A robot shows that it is awake by a green light bar in its front skirt, a painted plastic wall 2.8 mm thick. The wall has a slot with round ends, 78.6 x 13.6 mm, which this part fills and lights evenly. Behind it, centred on the slot, sits a circuit board of 108 x 24 x 1.6 mm, held by two M3 x 8 screws 98 mm apart; its lamps need a space of 80 x 16 x 3 mm in front of the board. Splashes and cleaning cloths reach the front, and the skirt comes off for repairs with the light in place. One is fitted to each of 100 robots a year.

Light bar, seal and board holder can be one piece. I mill it from diffusing acrylic, because a hundred a year do not pay for a mould, and a flat laser-cut part could not give the step.

The bar is 78 x 13 mm, with 0.3 mm of play all round in the slot, and stands 0.5 mm proud of the skirt. Behind the wall it widens to a back of 112 x 26 x 7 mm. That leaves a rim of at least 6.2 mm to glue against the skirt, which also closes the slot to splashes.

A pocket of 84 x 18 x 4 mm in the back gives the lamps room and some distance to spread their light. Its R 4 corners suit an end mill. The two M3 threads lie 49 mm from the middle, beyond the pocket. After passing the board the screws reach 6.4 mm into the 7 mm back, so they stop short of the skirt.

The part in OpenSCAD (millimetres):

```openscad
// Front lens. z = 0 on the skirt's inner face.

$fn = 96;
eps = 0.01;

SKIRT_T = 2.8;  // a sheet of 5 as formed
LENS_L = 78;
LENS_H = 13;
LENS_PROUD = 0.5;
LENS_BACK = [112, 26, 7];
LENS_POCKET = [84, 18, 4];
LENS_SCREW_X = 49;
SIDES = [-1, 1];  // the robot's right, then its left

module rounded_rectangle(l, w, r) {
    offset(r = r)
        square([l - 2 * r, w - 2 * r], center = true);
}

module slot(l, h) {
    hull()
        for (s = SIDES)
            translate([s * (l - h) / 2, 0])
                circle(d = h);
}

module lens() {
    difference() {
        union() {
            translate([0, 0, -LENS_BACK[2]])
                linear_extrude(LENS_BACK[2])
                    rounded_rectangle(LENS_BACK[0], LENS_BACK[1], 4);
            translate([0, 0, -eps])
                linear_extrude(SKIRT_T + LENS_PROUD + eps)
                    slot(LENS_L, LENS_H);
        }
        translate([0, 0, -LENS_BACK[2] - eps])
            linear_extrude(LENS_POCKET[2] + eps)
                rounded_rectangle(LENS_POCKET[0], LENS_POCKET[1], 4);
        for (s = SIDES)
            translate([s * LENS_SCREW_X, 0, -LENS_BACK[2] - eps])
                cylinder(h = LENS_BACK[2] + 2 * eps, r = 3 / 2);
    }
}

lens();
```
